The robot's dome has a round hatch, and you are designing its cover. Closed, it should look like part of the dome.

Use the dome's centre as origin, with z along the hatch's axis. The dome's skin has a radius of 245 mm and the opening a radius of 81. A foam ring, 76 to 80 mm in radius, lies in the seat; its free top is at z = 229.9, and it should be squeezed by 0.9 mm.

The cover swings back 105° about a pin 91.6 mm behind the axis at z = 218, and must not touch the rim on the way. The hinge arm ends in a flat foot, 25 × 18 mm and 3 thick, whose upper face lies at z = 229 when shut. Two M3 × 8 screws come up through it at ±8 mm, 62 mm behind the axis.

A small servo lifts it, so weight counts. No screws may show outside. Five a year.

To vanish into the dome the lid is a cap of the same 245 mm sphere, 160 mm across, which leaves a 1 mm gap all round.

A flat rim, a bevel and a pad on a curved shell suit powder printing in PA12, and at five a year a forming tool isn't worth making. The shell is 3 mm thick and weighs about 65 g; with its middle 92 mm from the pin, it asks 0.06 Nm of the servo.

The flat rim lies at z = 229, which gives the foam's inner edge its 0.9 mm of squeeze; further out the squeeze fades away under a bevel. There the edge is cut back by 2.8 mm, because the lower edge next to the hinge would otherwise foul the opening as the lid swings.

Under the rear a pad of 25 × 20 mm comes down to the same plane and meets the arm's foot. Its two 4 mm holes take melted-in M3 inserts. They are 5.5 mm deep and leave about 1.8 mm of skin at the thinnest place, so nothing shows outside.

CAD program (OpenSCAD, mm):

```openscad
// Lid.

$fn = 192;

SIDES = [1, -1];
DOME_R = 245;
LID_R = 80;
LID_T = 3;
LID_SEAT = 229;
ARM_FOOT = [25, 18];
LID_SCREWS = [for (s = SIDES) [s * 8, 62]];
ARC_STEPS = 24;
eps = 0.5;

function on_sphere(radius, r) = [r, sqrt(radius^2 - r^2)];

// Points on a circle about the origin, by angle from the vertical axis
function arc(radius, from, to) = [
    for (i = [0 : ARC_STEPS])
        let (a = from + (to - from) * i / ARC_STEPS)
        [radius * sin(a), radius * cos(a)]
];

edge = on_sphere(DOME_R, LID_R);
inner = on_sphere(DOME_R - LID_T, LID_R - 8);
edge_angle = asin(LID_R / DOME_R);
inner_angle = asin(inner[0] / (DOME_R - LID_T));

module shell() {
    rotate_extrude()
        polygon(concat(
            arc(DOME_R, 0, edge_angle),
            [
                // bevelled to swing past the rim
                [LID_R - 0.4, edge[1] - 0.8],
                [LID_R - 2.8, LID_SEAT],
                [LID_R - 6.5, LID_SEAT]
            ],
            arc(DOME_R - LID_T, inner_angle, 0)
        ));
}

// pad for the hinge arm
module pad() {
    intersection() {
        translate([0, LID_SCREWS[0][1] + 2, LID_SEAT])
            linear_extrude(10)
                offset(r = 2) offset(delta = -2)
                    square([ARM_FOOT[0], ARM_FOOT[1] + 2], center = true);
        // trimmed to the dome
        rotate_extrude()
            polygon(concat([[0, 0]], arc(DOME_R + 0.01, 0, edge_angle)));
    }
}

module drill(at, d, depth) {
    translate([at[0], at[1], LID_SEAT - eps])
        cylinder(d = d, h = depth + eps);
}

difference() {
    union() {
        shell();
        pad();
    }
    for (at = LID_SCREWS)
        drill(at, 4, 5.5);
}
```
